The last wheel of a toy robot's foot drive turns a roller at about 200 rpm, with 25 mN m at the motor's rating and 58 mN m when the roller is held. It shares a 2 mm steel axle with the roller; the axle has straight knurls, about 2.2 mm across, from 4.6 to 8.6 mm beyond the end of the roller's sleeve. All lengths here are from that end. An acetal pinion with 8 teeth of module 0.5, profile shift +0.3, drives it at 10 mm centres, and its teeth lie from 6.1 to 9 mm. A 15.7 mm wheel on the pinion's shaft turns from 4.5 to 6.1 mm, and a fixed lid stands at 9.2 mm. The gear has to find its place along the axle without a gauge. It runs in grease, and 400,000 are needed a year.

At 10 mm centres with module 0.5, an 8-tooth pinion needs 32 teeth opposite, with a shift of -0.3. What remains free is the width, the hub and the hold on the axle.

PA6 runs well against the acetal pinion, and injection moulding gives teeth and hub in one shot. The teeth are 2.2 mm wide, from 6.7 to 8.9 mm, inside the pinion's length and 0.3 mm short of the lid. A held roller puts 58 / 8 = 7.3 N on them, or about 7.3 / (2.2 x 0.5 x 0.3) = 22 MPa at a form factor of 0.3.

A hub runs back to the roller's sleeve, so the gear is simply pressed on until it stops. The hub is 3.6 mm across because the neighbouring wheel passes 10 - 7.85 = 2.15 mm from the axis. The bore is 1.99 mm, into which the knurls cut.

A shallow well in the lid side sinks the stub of the moulding gate.

The part in CadQuery (millimetres):

```python
"""Output gear. It is pressed on until its hub stops on the roller.
x runs along the axle from the middle of the roller, whose sleeve ends at x = 7.4."""

import math
import cadquery as cq

CORE_DRAFT = 0.6
PRESS_BORE = 1.99
MODULE = 0.5
OUTPUT_TEETH = 32
SHIFT = 0.3
BACKLASH = 0.1
TYRE_WIDTH = 14
GEAR_PLANES = (10, 11.9, 14.1)
OUTPUT_FACE = 16.3
GATE_WELL_AT = 4.2
GATE_WELL_D = 3
GATE_WELL = 0.4
OUTPUT_HUB_D = 3.6


def slope(angle):
    return math.tan(math.radians(angle))


def polar(radius, angle):
    return radius * math.cos(math.radians(angle)), radius * math.sin(math.radians(angle))


def post(at, d, start, end, draft):
    """A round post or hole along x, d across at start, that narrows by the draft."""
    length = abs(end - start)
    return cq.Workplane(obj=cq.Solid.makeCone(
        d / 2, d / 2 - length * slope(draft), length, cq.Vector(start, *at), cq.Vector(end - start, 0, 0)
    ))


def teeth(count, shift, start, end):
    """A spur gear about x with 20 degree involute teeth, one of them toward +y."""
    pitch, pressure = MODULE * count / 2, math.radians(20)
    base, tip, root = pitch * math.cos(pressure), pitch + MODULE * (1 + shift), pitch - MODULE * (1.25 - shift)

    def involute(r):
        a = math.acos(min(base / r, 1))
        return math.tan(a) - a

    def width(r):
        thickness = MODULE * (math.pi / 2 + 2 * shift * math.tan(pressure)) - BACKLASH / 2
        return math.degrees(thickness / (2 * pitch) + involute(pitch) - involute(r))

    foot = max(root, base)
    middle = (foot + tip) / 2
    profile = cq.Workplane("YZ", origin=(start, 0, 0)).moveTo(*polar(foot, -width(foot)))
    for k in range(count):
        def point(r, way, ahead=0):
            return polar(r, 360 * (k + ahead) / count + way * width(r))

        profile = (
            profile.threePointArc(point(middle, -1), point(tip, -1))
            .lineTo(*point(tip, 1))
            .threePointArc(point(middle, 1), point(foot, 1))
        )
        if root < base:
            profile = profile.lineTo(*point(root, 1)).lineTo(*point(root, -1, 1))
        if k < count - 1:
            profile = profile.lineTo(*point(foot, -1, 1))
    return profile.close().extrude(end - start)


end, r = TYRE_WIDTH / 2 + 0.4, PRESS_BORE / 2
bore = (
    cq.Workplane("XY")
    .polyline([(end, 0), (end, r + 0.25), (end + 0.5, r), (20, r), (20, 0)])
    .close()
    .revolve(360, (0, 0, 0), (1, 0, 0))
)
gear = (
    teeth(OUTPUT_TEETH, -SHIFT, GEAR_PLANES[2], OUTPUT_FACE)
    .union(post((0, 0), OUTPUT_HUB_D, GEAR_PLANES[2], end, CORE_DRAFT))
    .cut(bore)
    .cut(post((GATE_WELL_AT, 0), GATE_WELL_D, OUTPUT_FACE + 0.5, OUTPUT_FACE - GATE_WELL, 10))  # a well that sinks the gate's stub
)

result = gear
```
